This housing of a small air gripper guides two opposed pistons in one 20 mm bore at up to 0.6 MPa, and carries two fingers, 9.92 mm thick, on 3.97 mm shafts 4.5 mm behind its front face and 10 mm either side of the bore axis. Measured from that face, the fingers and a plate behind them need open room for 18 mm, past which the piston seals, 20.7 mm across when free, must enter unharmed; machines bolt to M5 threads in the broad faces, 26.2 mm back and 15 mm off the axis, in one narrow side and in the rear; and both narrow sides need switch grooves 9 mm deep with a 5.2 mm mouth and a 6.6 mm pocket. Air comes through two M5 ports, one throttled inside, a 21 mm circlip holds the rear cap, 48 × 32 mm is the largest section allowed, and 6,000 are needed a year. An M3 set screw from each narrow side holds a shaft, and the throttle is a needle with its own seal, in a guide screwed in by M6 × 0.5.

The switch grooves are wider inside than at their mouths and run lengthwise, which suits an extrusion. It is sawn to 55 mm, machined on all sides and hard anodised, so the soft 6063-T6 gets a wearing bore. The section is 42 × 28 mm.

Between groove floor and bore 2.0 mm remains, and 1.5 mm at the relief for the closing air; there 0.6 MPa × 10.5 / 1.5 is only about 4 MPa. Behind the circlip groove it is just 0.95 mm, but that lies outside the cap's seal, where no air presses on it.

A 10 mm slot, 18 mm deep, takes the fingers and leaves 9 mm cheeks for the shafts. The shaft holes are blind, so each shaft stands on a floor, with a 2.5 mm knock-out hole below.

The bore is 21.05 mm wide for its first 18.5 mm, so the free seals pass the slot's edges before a cone, sloped at 30° to the axis, squeezes them. The closing air hole ends in a ramped relief for the same reason.

The ports sit above and below one switch groove and leave the mounting faces clear. Two lengthwise drillings link the second port, a throttle bore and the rear of the cylinder. They are drilled from the rear face, and a 2.5 mm ball pressed into each plugs it there.

The part in CadQuery (millimetres):

```python
"""Body."""

import math
import cadquery as cq

M3 = (3, 0.5, 2.5)
M5 = (5, 0.8, 4.2)
M6_FINE = (6, 0.5, 5.5)
HOLE_CHAMFER = 0.3  # lead-in of holes, slots and pins
DRILL_POINT = 140
BODY_L, BODY_W, BODY_H, CORNER_R, END_CHAMFER = 55, 42, 28, 0.5, 0.3
BORE = 20
BORE_CUT = BORE + 0.04  # 20 H8 when anodised
MOUTH, MOUTH_CHAMFER = 21.05, 0.4  # both ends of the bore; at the rear it is the locating recess, 21 H9 when anodised
FRONT_MOUTH_L = 18.5  # carries the piston seals past the slot's edges
REAR_MOUTH_L, LEAD_ANGLE = 4, 30  # cones lead the seals from both mouths into the bore
SLOT_W, SLOT_L = 10, 18  # for the fingers
GROOVE_W, GROOVE_R = 5.2, 0.4  # for cylinder switches
GROOVE_DEPTH, GROOVE_POCKET_W, GROOVE_POCKET_H = 9, 6.6, 3.3
SHAFT_X, SHAFT_Y, SHAFT_HOLE = 4.5, 10, 4
SHAFT_DRILL, REAM_SHORT, KNOCK_OUT = 3.8, 0.5, 2.5  # each shaft stands on its hole's floor
FACE_HOLE_X, FACE_HOLE_PITCH = 26.2, 30
FACE_HOLE, FACE_THREAD_L = 4.3, 10  # through, and tapped from both ends
SIDE_HOLE_X, SIDE_HOLE_PITCH = 20.2, 18.6
SIDE_THREAD_L, SIDE_DRILL_L = 8, 10.5
REAR_HOLE_PITCH_Y, REAR_HOLE_PITCH_Z, REAR_THREAD_L, REAR_DRILL_L = 32, 18, 10, 12.5
SET_SCREW_Z = -9.3
CLOSE_PORT_X, PORT_Z = BODY_L - 22.2, 7.5  # above the groove
OPEN_PORT_X = BODY_L - 7.5  # below it
PORT_THREAD_L, PORT_DRILL_L, AIR_WAY = 5.5, 8.8, 1.5
PORT_RELIEF_W = 2.4  # the closing air way ends in a ramped groove as wide as the mouths, so that no seal touches its edge
FEED_Y, FEED_Z, RETURN_Y = 12.8, -8.5, 9.2  # the feed enters below the needle's seal at every setting
POCKET_X, POCKET_W, POCKET_D, POCKET_REACH = 45.5, 1.5, 10.5, 13  # between the rear piston's travel and the cap's seal
BALL_SEAT = 2.47
BALL_SEAT_L = 4.5
NEEDLE_X, NEEDLE_Z = OPEN_PORT_X - 7, -9.5  # a 3 mm driver clears the 8 mm hexagon of the second port's fitting; an elbow there is swivelled aside for it
NEEDLE_BORE, NEEDLE_BORE_L, NEEDLE_LEAD = 4, 8.8, 0.25  # for the needle's seal, below the tapped hole of its guide
SHAFT_D, SHAFT_L, SHAFT_LEAD, SHAFT_LEAD_ANGLE = 3.97, 26, 0.9, 20
CLIP_GROOVE = 22.1
CLIP_GROOVE_W = 1.2
CLIP_EDGE = 1.5
GUIDE_L = 4
GUIDE_THREAD_L = 2.5


def slope(angle):
    return math.tan(math.radians(angle))


LEAD_L = (MOUTH - BORE_CUT) / 2 / slope(LEAD_ANGLE)
PORT_RELIEF = [CLOSE_PORT_X + side * PORT_RELIEF_W / 2 for side in (-1, 1)]
GUIDE_TAP_L = GUIDE_THREAD_L + 1.5 * M6_FINE[1]
SET_THREAD_L = BODY_W / 2 - SHAFT_Y
SHAFT_END_D = SHAFT_D - 2 * SHAFT_LEAD * slope(SHAFT_LEAD_ANGLE)
SHAFT_DRILL_L = (BODY_H + SHAFT_L) / 2 - (SHAFT_DRILL - SHAFT_END_D) / 2 / slope(DRILL_POINT / 2)
SHAFTS = [(SHAFT_X, side * SHAFT_Y) for side in (-1, 1)]
FACE_HOLES = [(FACE_HOLE_X, side * FACE_HOLE_PITCH / 2) for side in (-1, 1)]
SIDE_HOLES = [(SIDE_HOLE_X, -BODY_W / 2, side * SIDE_HOLE_PITCH / 2) for side in (-1, 1)]
REAR_HOLES = [(BODY_L, side * REAR_HOLE_PITCH_Y / 2, side * REAR_HOLE_PITCH_Z / 2) for side in (-1, 1)]
SET_HOLES = [(SHAFT_X, side * BODY_W / 2, SET_SCREW_Z) for side in (-1, 1)]
CLOSE_PORT = (CLOSE_PORT_X, BODY_W / 2, PORT_Z)
OPEN_PORT = (OPEN_PORT_X, BODY_W / 2, -PORT_Z)
NEEDLE_HOLE = (NEEDLE_X, BODY_W / 2, NEEDLE_Z)
LINK_HOLES = [(BODY_L, FEED_Y, FEED_Z), (BODY_L, RETURN_Y, NEEDLE_Z)]
LINK_L = BODY_L - NEEDLE_X
SEAT_WAY_L = BODY_W / 2 - RETURN_Y + AIR_WAY / 2 + HOLE_CHAMFER
POCKET_AT = cq.Vector(RETURN_Y, NEEDLE_Z, 0).normalized() * (POCKET_REACH - POCKET_D / 2)
AIR_WAY_L = BODY_W / 2 - math.sqrt((BORE / 2) ** 2 - (PORT_Z + AIR_WAY / 2) ** 2) + HOLE_CHAMFER


def hole_tool(*steps):
    """What a stepped hole takes away below z = 0. Steps are (diameter, depth, drilled); a drilled one ends in the drill's point."""
    radii = [d / 2 for d, _, _ in steps] + [0]
    points = [(0, 0), (radii[0] + HOLE_CHAMFER, 0), (radii[0], -HOLE_CHAMFER)]
    for (_, depth, drilled), r, next_r in zip(steps, radii, radii[1:]):
        points += [(r, -depth), (next_r, -depth - drilled * (r - next_r) / slope(DRILL_POINT / 2))]
    return cq.Workplane("XZ").polyline(points).close().revolve(360, (0, 0, 0), (0, 1, 0))


def slot_section(width, depth):
    """A slot that runs in along y from a face at y = 0, with a lead-in on both cheeks."""
    cheek = [(width / 2 + HOLE_CHAMFER, 0), (width / 2, HOLE_CHAMFER), (width / 2, depth)]
    return cheek + [(-x, y) for x, y in cheek[::-1]]


def facing(at, normal):
    """A place on a face, with z out of the metal."""
    return cq.Location(cq.Plane(origin=at, normal=normal))


def extrusion():
    """The extrusion, with a switch groove in each narrow side."""
    floor, pocket, mouth = BODY_W / 2 - GROOVE_DEPTH, GROOVE_POCKET_W / 2, GROOVE_W / 2
    wall = [(floor, pocket), (floor + GROOVE_POCKET_H, pocket), (floor + GROOVE_POCKET_H + pocket - mouth, mouth), (BODY_W / 2, mouth)]
    groove = cq.Workplane("YZ").polyline([(y, -z) for y, z in wall] + wall[::-1]).close().extrude(BODY_L)
    return (
        cq.Workplane("YZ")
        .rect(BODY_W, BODY_H)
        .extrude(BODY_L)
        .edges("|X")
        .fillet(CORNER_R)
        .cut(groove)
        .cut(groove.mirror("XZ"))
        .edges("|X")
        .filter(lambda e: abs(e.Center().z) < GROOVE_POCKET_W)
        .fillet(GROOVE_R)
    )


r, mouth, clip = BORE_CUT / 2, MOUTH / 2, BODY_L - CLIP_EDGE
thread, _, core = M5
relief_front, relief_rear = PORT_RELIEF
face_thread = hole_tool((thread, FACE_THREAD_L, False), (FACE_HOLE, BODY_H / 2, False))
shaft_hole = hole_tool((SHAFT_HOLE, SHAFT_DRILL_L - REAM_SHORT, False), (SHAFT_DRILL, SHAFT_DRILL_L, True))
knock_out = hole_tool((KNOCK_OUT, BODY_H - SHAFT_L, False))
side_thread = hole_tool((thread, SIDE_THREAD_L, False), (core, SIDE_DRILL_L, True))
rear_thread = hole_tool((thread, REAR_THREAD_L, False), (core, REAR_DRILL_L, True))
set_thread = hole_tool((M3[0], SET_THREAD_L, False))
close_port = hole_tool((thread, PORT_THREAD_L, False), (core, PORT_DRILL_L, True), (AIR_WAY, AIR_WAY_L, True))
open_port = hole_tool((thread, PORT_THREAD_L, False), (core, PORT_DRILL_L, True))
needle_hole = hole_tool((M6_FINE[0], GUIDE_TAP_L, False), (M6_FINE[2], GUIDE_L, False), (NEEDLE_BORE, NEEDLE_BORE_L, True), (AIR_WAY, SEAT_WAY_L, True))
link = hole_tool((BALL_SEAT, BALL_SEAT_L, True), (AIR_WAY, LINK_L, True))

# the bore, with its mouths, lead-ins, circlip groove and the relief at the closing port
bore = (
    cq.Workplane("XY")
    .polyline([
        (0, 0), (BODY_L, 0), (BODY_L, mouth + MOUTH_CHAMFER), (BODY_L - MOUTH_CHAMFER, mouth),
        (clip, mouth), (clip, CLIP_GROOVE / 2), (clip - CLIP_GROOVE_W, CLIP_GROOVE / 2), (clip - CLIP_GROOVE_W, mouth),
        (BODY_L - REAR_MOUTH_L, mouth), (BODY_L - REAR_MOUTH_L - LEAD_L, r),
        (relief_rear + LEAD_L, r), (relief_rear, mouth), (relief_front, mouth), (relief_front - LEAD_L, r),
        (FRONT_MOUTH_L + LEAD_L, r), (FRONT_MOUTH_L, mouth), (MOUTH_CHAMFER, mouth), (0, mouth + MOUTH_CHAMFER),
    ])
    .close()
    .revolve(360, (0, 0, 0), (1, 0, 0))
)
slot = cq.Workplane("ZX").polyline(slot_section(SLOT_W, SLOT_L)).close().extrude(BODY_W, both=True)
body = extrusion().faces("<X or >X").edges().chamfer(END_CHAMFER).cut(bore).cut(slot)

holes = []
for side, tool in ((-1, knock_out), (1, shaft_hole)):
    holes += [(tool, (x, y, side * BODY_H / 2), (0, 0, side)) for x, y in SHAFTS]
    holes += [(face_thread, (x, y, side * BODY_H / 2), (0, 0, side)) for x, y in FACE_HOLES]
holes += [(side_thread, at, (0, -1, 0)) for at in SIDE_HOLES]
holes += [(set_thread, at, (0, at[1], 0)) for at in SET_HOLES]
holes += [(rear_thread, at, (1, 0, 0)) for at in REAR_HOLES]
holes += [(tool, at, (0, 1, 0)) for at, tool in ((CLOSE_PORT, close_port), (OPEN_PORT, open_port), (NEEDLE_HOLE, needle_hole))]
holes += [(link, at, (1, 0, 0)) for at in LINK_HOLES]
for tool, at, normal in holes:
    body = body.cut(cq.Workplane(obj=tool.val().moved(facing(at, normal))))

# lead-in for the needle's seal
needle_lead = cq.Solid.makeCone(
    NEEDLE_BORE / 2 + NEEDLE_LEAD, 0, (NEEDLE_BORE / 2 + NEEDLE_LEAD) / slope(LEAD_ANGLE),
    pnt=cq.Vector(NEEDLE_X, BODY_W / 2 - GUIDE_L, NEEDLE_Z), dir=cq.Vector(0, -1, 0),
)
# the pocket that opens the return drilling into the bore
pocket = (
    cq.Workplane("YZ", origin=(POCKET_X, 0, 0))
    .moveTo(POCKET_AT.x, POCKET_AT.y)
    .circle(POCKET_D / 2)
    .extrude(POCKET_W)
)

result = body.cut(cq.Workplane(obj=needle_lead)).cut(pocket)
```
